In each finger of a prosthetic hand a motor-driven worm walks round a wheel that stands still in the knuckle block. The wheel takes the finger's whole moment: 1.4 N m in a stall, 2.6 N m when a bag hangs from the hand.

From the spindle's axis, x forward and y toward the back of the hand:
- Worm: module 0.6, one start, 7 mm pitch diameter, 10.7 mm away. It travels from 170 to 80°.
- Spindle 3 mm, fixed in the wheel; block pin 3 mm at (−3.2, −4.5).
- Nylon block: slot 3.3 mm wide, floor at y = −9.4 from x = −11 back to −16.7; above y = −3 and outside a 4.4 mm radius (4.9 mm near 155°, and from there down only behind x = −4.4, with 0.5 mm corners) the room is at least 5.4 mm wide. A 1.6 mm screw crosses it at (−8.2, −7.6).
- The worm's frame has a 2 mm thick lower limb that dips toward the slot when the finger is 9° open; its underside then runs from (−8.1, −4.8) back to (−15.3, −3.7).
- A belt 3 mm wide ends here in a 1.6 × 5 mm cross pin, pulls forward with 100 N, and must unhook for service.
- 1,600 a year.

The teeth slide under up to 1.4 / 0.0072 = 190 N against a steel worm, and hold 2.6 / 0.0072 = 360 N at rest, so the wheel is hard phosphor bronze, milled. Its 24-tooth pitch gives a 7.2 mm radius. Only the worm's path needs teeth, so they cover 150°. The rim there is 5 mm wide and throated to the worm, so that contact runs along lines; the web is 3.2 mm to fit the slot.

The pin is 5.5 mm from the axis and would press on the nylon with 470 N. So the wheel has a tail that reaches back to x = −16.2 and bears on the slot's floor with 160 N. Bending at the cross screw's hole is about 170 MPa. The screw holds the tail against moments the other way. A 2.6 mm notch above the tail lets the frame's limb in.

On the toothless side the belt lies on a drum of 5.6 mm radius, between two hooks. Their 1.7 mm slots take the cross pin, which has to be lifted out before it can come forward, so belt tension keeps it in.

The model, in CadQuery:

```python
"""Worm wheel."""

import math
import cadquery as cq

FINGER_RANGE = (10, 100)
OVERRUN = 1
MODULE, WHEEL_TEETH, PRESSURE_ANGLE, BACKLASH = 0.6, 24, 20, 0.02  # the backlash comes off both worm and wheel
WHEEL_W, RIM_W, RIM_R, RIM_AT, RIM_TEETH = 3.2, 5, 4.8, (-0.2, 0), range(4, 14)  # the web, and the wider rim with the teeth and the belt's hooks
WORM_D = 7
LEAD = math.pi * MODULE
WHEEL_R = MODULE * WHEEL_TEETH / 2
WORM_X = -WHEEL_R - WORM_D / 2
DRUM_R, HEEL_END = 5.6, 256  # the wheel's toothless side: the belt's drum and the seat of the pin
TAIL_X, TAIL_PLAY, TAIL_HOLE_D = (-16.2, -6), 0.05, 1.6  # a finger's wheel has a tail in the block's slot: ends of its sole, play over the slot's floor, hole in which the keeper screw's crests bear
TAIL_NOTCH_AT, TAIL_NOTCH_W = (-7, -5.1), 2.6  # between teeth and tail there is room for the lower limb of an open finger's carrier
LOCK_PIN_AT, LOCK_PIN_D, WHEEL_PRESS = (-3.2, -4.5), 3, 0.02
FERRULE_R = 6.5
FERRULE_ANGLE = 35
HOOK_W, HOOK_WAY, HOOK_LIFT, HOOK_EXIT, HOOK_ARC = 1.7, 105, 1.7, -10, (-8, 21)  # it is lifted out, then drawn forward; the hooks' back
GROOVE_R, GROOVE_FLOOR, GROOVE_END = 4, 5.35, 33  # its bed between the hooks
SPINDLE_D = 3
SLOT_Z = -9.4
KEEPER_AT = (-8.2, -7.6)


def polar(r, angle, about=(0, 0)):
    return about[0] + r * math.cos(math.radians(angle)), about[1] + r * math.sin(math.radians(angle))


def flexed(angle, x, z):
    """A point of the digit's side view, as the block sees it."""
    c, s = math.cos(math.radians(angle)), math.sin(math.radians(angle))
    return x * c + z * s, z * c - x * s


def slot(start, end, width):
    """A cutter through the whole wheel, with its round ends about start and end."""
    dx, dy = end[0] - start[0], end[1] - start[1]
    return (
        cq.Workplane("XY", origin=((start[0] + end[0]) / 2, (start[1] + end[1]) / 2, 0))
        .slot2D(math.hypot(dx, dy) + width, width, math.degrees(math.atan2(dy, dx)))
        .extrude(RIM_W, both=True)
    )


THROAT_R = WORM_D / 2 + 1.25 * MODULE


def wheel_flank(y, way, count=5):
    """Points from root to tip on one flank of the gap on +X: what the worm's section at y from the middle plane rolls out."""
    slant, deepest, shallowest = math.tan(math.radians(PRESSURE_ANGLE)), math.sqrt(THROAT_R ** 2 - y ** 2), WORM_D / 2 - MODULE
    points = []
    for k in range(count):
        x = deepest + (shallowest - deepest) * (k / (count - 1)) ** 0.6
        r, out = math.hypot(x, y), -WORM_X - x
        along = way * (LEAD / 4 + BACKLASH / 2 - (r - WORM_D / 2) * slant) + MODULE / 2 * math.atan2(y, x)
        touch = (WHEEL_R - out) / (way * slant * x / r + MODULE / 2 * y / r ** 2)
        points.append(polar(math.hypot(out, touch), math.degrees(math.atan2(touch, out) - (touch - along) / WHEEL_R)))
    root = -WORM_X - deepest - 0.03
    return [(root, points[0][1] - way * (points[0][0] - root) / 6), *points]


def tooth_gap(y):
    near, far = (wheel_flank(y, way) for way in (-1, 1))
    parameters = list(range(len(near) - 1))
    return (
        cq.Workplane("XY", origin=(0, 0, y))
        .moveTo(*near[1])
        .lineTo(*near[0])
        .lineTo(*far[0])
        .lineTo(*far[1])
        .spline(far[2:], parameters=parameters, includeCurrent=True)
        .lineTo(*near[-1])
        .spline(near[-2:0:-1], parameters=parameters, includeCurrent=True)
        .wire()
        .val()
    )


TOOTH_STEP = 360 / WHEEL_TEETH
RIM_ARC = (RIM_TEETH[0] - 0.5) * TOOTH_STEP, (RIM_TEETH[-1] + 0.5) * TOOTH_STEP
FERRULE_AT = polar(FERRULE_R, FERRULE_ANGLE)
HOOK_PATH = [FERRULE_AT, polar(HOOK_LIFT, HOOK_WAY, FERRULE_AT), polar(WHEEL_R, HOOK_EXIT, polar(HOOK_LIFT, HOOK_WAY, FERRULE_AT))]
GROOVE_AT = polar(GROOVE_FLOOR + GROOVE_R, GROOVE_END)


def wheel_rim():
    """The toothed sector, with the hooks at its end."""
    foot, brow = HOOK_ARC
    tip_r = WHEEL_R + MODULE
    bore = cq.Workplane("XY").center(*RIM_AT).circle(RIM_R).extrude(RIM_W, both=True)
    return (
        cq.Workplane("XY")
        .lineTo(*polar(DRUM_R, foot))
        .lineTo(*polar(tip_r, brow))
        .threePointArc(polar(tip_r, (brow + RIM_ARC[1]) / 2), polar(tip_r, RIM_ARC[1]))
        .close()
        .extrude(RIM_W / 2, both=True)
        .cut(bore)
    )


def wheel_blank():
    """The wheel without its teeth: belt drum, rim and a finger's tail."""
    angle = FINGER_RANGE[0] - OVERRUN
    notch, mouth = flexed(angle, *TAIL_NOTCH_AT), flexed(angle, TAIL_X[0], TAIL_NOTCH_AT[1])
    tail = (
        cq.Workplane("XY")
        .polyline([
            (0, 0),
            polar(WHEEL_R + MODULE, RIM_ARC[1]),
            (TAIL_X[0], mouth[1]),
            *((x, SLOT_Z + TAIL_PLAY) for x in TAIL_X),
            polar(DRUM_R, HEEL_END + TOOTH_STEP),
        ])
        .close()
        .extrude(WHEEL_W / 2, both=True)
    )
    return (
        cq.Workplane("XY")
        .circle(DRUM_R)
        .extrude(WHEEL_W / 2, both=True)
        .union(tail)
        .union(wheel_rim())
        .cut(slot(notch, mouth, TAIL_NOTCH_W))
    )


def belt_groove():
    """Between the hooks the belt runs straight from its ferrule onto the drum."""
    start, outer_r = HOOK_ARC[0] - TOOTH_STEP, DRUM_R + GROOVE_R
    middle = (start + GROOVE_END) / 2
    bed = cq.Workplane("XY").center(*GROOVE_AT).circle(GROOVE_R).extrude(WHEEL_W / 2, both=True)
    return (
        cq.Workplane("XY")
        .moveTo(*polar(DRUM_R, start))
        .threePointArc(polar(DRUM_R, middle), polar(DRUM_R, GROOVE_END))
        .lineTo(*polar(outer_r, GROOVE_END))
        .threePointArc(polar(outer_r, middle), polar(outer_r, start))
        .close()
        .extrude(WHEEL_W / 2, both=True)
        .union(bed)
    )


def make_worm_wheel():
    """A throated sector in hard-drawn CuSn8 (R540, proof stress 470 MPa). Its flanks are the worm's envelope, so two teeth bear along lines 4 long.

    Its tail takes the finger's moment past the block's neck: in a grip it bears on the slot's floor, the other way on the keeper screw.
    """
    wheel = wheel_blank().cut(belt_groove())
    for start, end in zip(HOOK_PATH, HOOK_PATH[1:]):
        wheel = wheel.cut(slot(start, end, HOOK_W))

    # The notch over a tail takes the place of the last gap, which the worm doesn't reach.
    gap = cq.Solid.makeLoft([tooth_gap(k * (RIM_W / 2 + 0.02) / 4) for k in range(-4, 5)])
    for k in range(len(RIM_TEETH)):
        wheel = wheel.cut(gap.rotate((0, 0, 0), (0, 0, 1), RIM_ARC[0] + k * TOOTH_STEP))

    return (
        wheel.copyWorkplane(cq.Workplane("XY", origin=(0, 0, RIM_W / 2)))
        .pushPoints([(0, 0)])
        .hole(SPINDLE_D - WHEEL_PRESS)
        .pushPoints([LOCK_PIN_AT])
        .hole(LOCK_PIN_D)
        .pushPoints([KEEPER_AT])
        .hole(TAIL_HOLE_D)
    )


result = make_worm_wheel()
```
